Six heat-shrunk fibre splices, each 2.5 mm in diameter, are gripped by this insert in a splice cassette. Its seat on the cassette's floor is 30.2 mm long, between low ribs, and 22.2 wide, between two catches 6 mm wide at mid-length, whose barbs hook over by 0.5 mm at 6.2 mm above the floor. One long side lies at the cassette's wall. Measured from that side, a coil of loose fibre crosses lengthwise from 12.5 to 14.3 mm and must pass freely, so the splices belong between it and the wall. The lid or next cassette is 8.1 mm above the floor. Splices are pressed in and taken out by finger, indoors. With four in each box, 16,000 are needed a year.

Six splices side by side would need over 15 mm, but only 12.5 are free before the coil. So they lie two deep in three slots, each 2.7 mm wide at 3.8 pitch. The last claw ends just at 12.5 mm, and beyond it the base is left flat for the coil.

Each slot has two sprung claws, 1.1 mm thick, with 0.6 mm noses. A protector pushes a claw back about 0.4 mm on its way in. Over 4.45 mm of height that strains the ABS by about 3%, close to its limit, so repeated use has to be tried. Two protectors stack 5.0 mm high, so the noses bear on the upper one's shoulder.

The piece is moulded, with windows in the base under the noses, so the tool needs no slides. Long ribs 6 mm high go under the cassette's barbs with 0.2 to spare, and a body of 30 x 22 leaves 0.1 mm a side in the seat.

The model, in CadQuery:

```python
"""Splice holder. The origin is at the middle of its underside, and the side at the cassette's wall is at y = 11. The slots lie toward +y, and the coil passes over the free part of the base. A protector snaps under the noses of two claws."""

import math

import cadquery as cq

SIDES = (-1, 1)
HOLDER_L = 30
HOLDER_W = 22
HOLDER_H = 6
HOLDER_BASE = 1.2
SLOTS, SPLICE_PITCH, RIB_T = 3, 3.8, 1.1  # each slot takes two shrink protectors of 2.5, one on the other
CLAW_W, CLAW_PITCH, CLAW_H, CLAW_WINDOW, COMB_DRAFT = 5, 20, 5.8, 1.3, 0.6  # sprung claws hold them down
CLAW_NOSE, CLAW_NOSE_Z, CLAW_LEAD = 0.6, 4.45, (1.1, 0.55)


def claws():
    """The root of each claw in plan, at its face toward the slot."""
    return [(s * CLAW_PITCH / 2, HOLDER_W / 2 - i * SPLICE_PITCH) for s in SIDES for i in range(1, SLOTS + 1)]


def holder_windows():
    """The rooms under the claws' noses, open through the base."""
    return (
        cq.Workplane("XY")
        .pushPoints([(x, y + CLAW_WINDOW / 2) for x, y in claws()])
        .rect(CLAW_W + 0.5, CLAW_WINDOW)
        .extrude(HOLDER_BASE + CLAW_NOSE_Z, taper=COMB_DRAFT)
    )


deck, windows = cq.Plane.XY((0, 0, HOLDER_BASE)), holder_windows()

# the lead-in runs down the drafted front of the nose and back along its top
draft = math.radians(COMB_DRAFT)
claw_top = HOLDER_BASE + CLAW_H
front_y = CLAW_NOSE - CLAW_H * math.tan(draft)
lead = (
    cq.Workplane("YZ")
    .polyline(
        [
            (front_y - CLAW_LEAD[1], claw_top),
            (front_y + CLAW_LEAD[0] * math.sin(draft), claw_top - CLAW_LEAD[0] * math.cos(draft)),
            (CLAW_NOSE, claw_top),
        ]
    )
    .close()
    .extrude(CLAW_W, both=True)
)
claw = (
    cq.Workplane(deck)
    .center(0, (CLAW_NOSE - RIB_T) / 2)
    .rect(CLAW_W, RIB_T + CLAW_NOSE)
    .extrude(CLAW_H, taper=COMB_DRAFT)
    .cut(lead)
)

ribs = (
    cq.Workplane(deck)
    .rarray(1, HOLDER_W - RIB_T, 1, 2)
    .rect(HOLDER_L, RIB_T)
    .extrude(HOLDER_H - HOLDER_BASE, taper=COMB_DRAFT)
)
holder = cq.Workplane("XY").box(HOLDER_L, HOLDER_W, HOLDER_BASE, centered=(True, True, False)).union(ribs)
for x, y in claws():
    holder = holder.union(claw.translate((x, y, 0)))
holder = holder.cut(windows)

result = holder
```
